We need a cover for a three-lobed lift module in a clean-room stage. It keeps hands and dirt off moving wedges and carries no load.

Datum: module centre, at the ledge on which the cover stands. The body's outline has lobes of 179 mm radius at 30, 150 and 270 degrees, shoulders of 71 mm radius, and flanks 139 mm from the centre; the cover should follow it. A 1 mm step inside the ledge can locate it and will be cut to your inner outline.

Six M5 threads, 9 mm deep, lie 124 mm out along each lobe's axis and 75 mm to either side. Inside, the wedges sweep to a radius of 172.3 mm and a height of 32. On the clockwise side of each lobe's axis, seen from above, a fixed motor riser reaches 66.5 mm from that axis. It runs from 57 to 143 mm out along the axis and ends at height 13.

A round platform, 250 mm across, has its underside at height 41. It moves ±2.5 mm, tilts 2 degrees, and is fitted before the cover. Cable brackets stand at x ±187. Quantity: 30 a year.

Since the platform is already in place, the cover has to drop over it. Its opening is 254 mm across, 2 mm clear all round.

At 30 a year, it is milled from solid 6061-T6 and black anodised. That needs no forming tool and gives the lobes, screw bosses and locating edge in one piece. The wall is 4 mm thick, so inside the lobes the radius is 175 mm, 2.7 mm beyond the wedges. The top is 3 mm thick and ends at height 43, overlapping the platform's edge by 2 mm at mid height. Raised by 2.5 mm, the platform leaves a slot of 0.5 mm there; tilted by 2 degrees, one of 2.4 mm.

Six bosses of 7.5 mm radius blend into the wall. Their M5 screws sit in 12 mm counterbores, 11 mm deep, which leaves 6 mm above each head for a flush cap. With a radius of 8.5 mm, three of the bosses would touch the motor risers: 75 - 8.5 = 66.5 mm, which leaves no gap, and the cover might jam there as it drops. The radius of 7.5 mm gives 1 mm of clearance and leaves a wall of 1.5 mm round the counterbores. The upper edge is rounded to 6 mm. A shallow band runs round the foot, and there are two upright grooves on each lobe.

CAD program (CadQuery, mm):

```python
"""Cover."""

from math import cos, radians, sin, sqrt
import cadquery as cq

LEG_ANGLES = (270, 30, 150)
CAP_D = 12
CAP_T = 6
LOBE_R, LOBE_HALF, SHOULDER_R, FLANK, CREASE_R = 179, 12, 71, 139, 10
COVER_H, COVER_WALL, COVER_TOP, COVER_EDGE, COVER_GAP = 43, 4, 3, 6, 2
COVER_SCREW, BOSS_R, BOSS_BLEND = (124, 75), 7.5, 8.5  # the bosses clear the motor risers by 1
SEAM_ANGLE, SEAM_D, SEAM_DEPTH = 75, 4, 0.4  # upright seams, on each shoulder near its flank
RIM_H, RIM_DEPTH = 4, 0.6  # sunk band over the joint of cover and body
PLATFORM_D = 250
CLEARANCE = {3: 3.4, 4: 4.5, 5: 5.5, 6: 6.6}


def turned(point, angle):
    x, y = point
    return x * cos(radians(angle)) - y * sin(radians(angle)), x * sin(radians(angle)) + y * cos(radians(angle))


def on_legs(points):
    return [turned(point, angle) for angle in LEG_ANGLES for point in points]


def three_lobes(inset=0):
    """Outline of the module: three lobes with round shoulders, and between them flanks that lie a little further in."""
    flank, tip = FLANK - inset, (LOBE_R - inset, 0)
    across, aside = turned((LOBE_R - SHOULDER_R, 0), 60 - LOBE_HALF)
    # each crease is an arc tangent to the flank and the shoulder
    rise = FLANK + CREASE_R - across
    run = sqrt((SHOULDER_R + CREASE_R) ** 2 - rise**2)
    half = aside - run
    share = (SHOULDER_R - inset) / (SHOULDER_R + CREASE_R)
    x, y = across + rise * share, aside - run * share

    outline = cq.Workplane("XY").moveTo(*turned((flank, -half), LEG_ANGLES[0] - 60))
    for angle in LEG_ANGLES:
        outline = outline.lineTo(*turned((flank, half), angle - 60))
        for point in (
            turned((x, y), angle - 60),
            turned(tip, angle - LOBE_HALF),
            turned(tip, angle + LOBE_HALF),
            turned((x, -y), angle + 60),
            turned((flank, -half), angle + 60),
        ):
            outline = outline.tangentArcPoint(point, relative=False)
    return outline.close()


COVER_SCREWS = on_legs([(COVER_SCREW[0], side * COVER_SCREW[1]) for side in (-1, 1)])

SEAMS = []
for side in (-1, 1):
    cx, cy = turned((LOBE_R - SHOULDER_R, 0), side * LOBE_HALF)
    dx, dy = turned((SHOULDER_R + SEAM_D / 2 - SEAM_DEPTH, 0), side * SEAM_ANGLE)
    SEAMS += on_legs([(cx + dx, cy + dy)])


def cover_room():
    """Inside of the cover's wall, with its six bosses."""
    height = COVER_H - COVER_TOP
    bosses = cq.Workplane("XY").pushPoints(COVER_SCREWS).circle(BOSS_R + BOSS_BLEND).extrude(height)
    plain = three_lobes(COVER_WALL + BOSS_BLEND).extrude(height).cut(bosses)
    return (
        plain.faces("<Z").wires().toPending()
        .offset2D(BOSS_BLEND, "arc")
        .extrude(height, combine=False)
    )


upper = (
    three_lobes()
    .extrude(COVER_H - RIM_H)
    .faces(">Z").edges().fillet(COVER_EDGE)
    .translate((0, 0, RIM_H))
)
rim = three_lobes(RIM_DEPTH).extrude(RIM_H)
opening = cq.Workplane("XY").circle(PLATFORM_D / 2 + COVER_GAP).extrude(COVER_H)
cover = upper.union(rim).cut(cover_room()).cut(opening)

# screws
cover = (
    cover.copyWorkplane(cq.Workplane("XY", origin=(0, 0, COVER_H)))
    .pushPoints(COVER_SCREWS)
    .cboreHole(CLEARANCE[5], CAP_D, CAP_T + 5)
)

# seams
seams = cq.Workplane("XY").pushPoints(SEAMS).circle(SEAM_D / 2).extrude(COVER_H)
result = cover.cut(seams)
```
